This part hangs a safety scanner of 0.25 kg ahead of a robot's upright front wall, so that it looks along the path. Datum is the wall's centre line at the height of the scanner's upward-facing base, which is 60 mm square and centred 67 ahead of the wall, with M6 threads 47 and 87 ahead and 18 to the left. The wall has M6 threads 42 to either side and 31.6 below datum, and other brackets occupy it from 7.4 above and from 52.6 below; the scanner looks out over 270° in a plane 65 below its base, which must stay free. It works in rain, has to survive a knock of 200 N down on the scanner's front edge, and is needed 25 times a year.

One fold does the job: a shelf over the scanner and a leg down the wall. The leg ends 47 below the base, so it stays 18 above the scanning plane and clear of the bracket underneath.

The shelf reaches 99 ahead of the wall and covers the scanner's base, which ends at 97. The width of 108 leaves 12 beside each wall screw.

The knock sets the thickness. 200 N × 97 mm is 19.4 N m, and the weakest section is the leg at its two 6.6 holes. There 94.8 × 3.42² / 6 = 185 mm³, which gives 105 MPa, a little over half the yield of 5052-H32.

The bracket is laser-cut from 3.42 mm sheet, folded with an inside radius of 4.5 and powder-coated.

CAD program (FreeCAD, mm):

```python
"""Scanner bracket. The brief's datum lies at (-155, 0, 234.58); ahead is -x, left is -y, and z points up."""

import math

import FreeCAD as App
import Part
from FreeCAD import Vector

GA10 = 3.42
CLEAR = {3: 3.4, 4: 4.5, 5: 5.5, 6: 6.6, 8: 9, 10: 11, 12: 13.5, 16: 16.3, 20: 20.5}  # clearance holes by thread
BOX_X = 155
BOX_BEND = 4.5
LIDAR_X = -222
SHELF_Z, SHELF_BOLTS = 238, [(-42, 203), (42, 203)]
SCANNER_FEET = [(-18, -20), (-18, 20)]


def folded(x0, z0, x1, z1, t, r, y):
    """The section of a sheet that rises from (x0, z0) to z1 and folds towards -x, to x1; r is the inside radius."""
    cx, cz = x0 - t - r, z1 - t - r

    def bend(radius):
        a = radius * math.sqrt(0.5)
        return Part.Arc(Vector(cx + radius, y, cz), Vector(cx + a, y, cz + a), Vector(cx, y, cz + radius)).toShape()

    shelf = Part.makePolygon([Vector(cx, y, z1), Vector(x1, y, z1), Vector(x1, y, z1 - t), Vector(cx, y, z1 - t)])
    upright = Part.makePolygon([Vector(x0 - t, y, cz), Vector(x0 - t, y, z0), Vector(x0, y, z0), Vector(x0, y, cz)])
    return Part.Face(Part.Wire([bend(r + t)] + shelf.Edges + [bend(r)] + upright.Edges))


SHELF_HOLES = [(LIDAR_X - v, u) for u, v in SCANNER_FEET]

section = folded(-BOX_X, SHELF_Z - 50, LIDAR_X - 32, SHELF_Z, GA10, BOX_BEND, -54)
bracket = section.extrude(Vector(0, 108, 0))

holes = [Part.makeCylinder(CLEAR[6] / 2, GA10, Vector(-BOX_X - GA10, y, z), Vector(1, 0, 0)) for y, z in SHELF_BOLTS]
holes += [Part.makeCylinder(CLEAR[6] / 2, GA10, Vector(x, y, SHELF_Z - GA10)) for x, y in SHELF_HOLES]
for hole in holes:
    bracket = bracket.cut(hole)

result = bracket
Part.show(result)
```
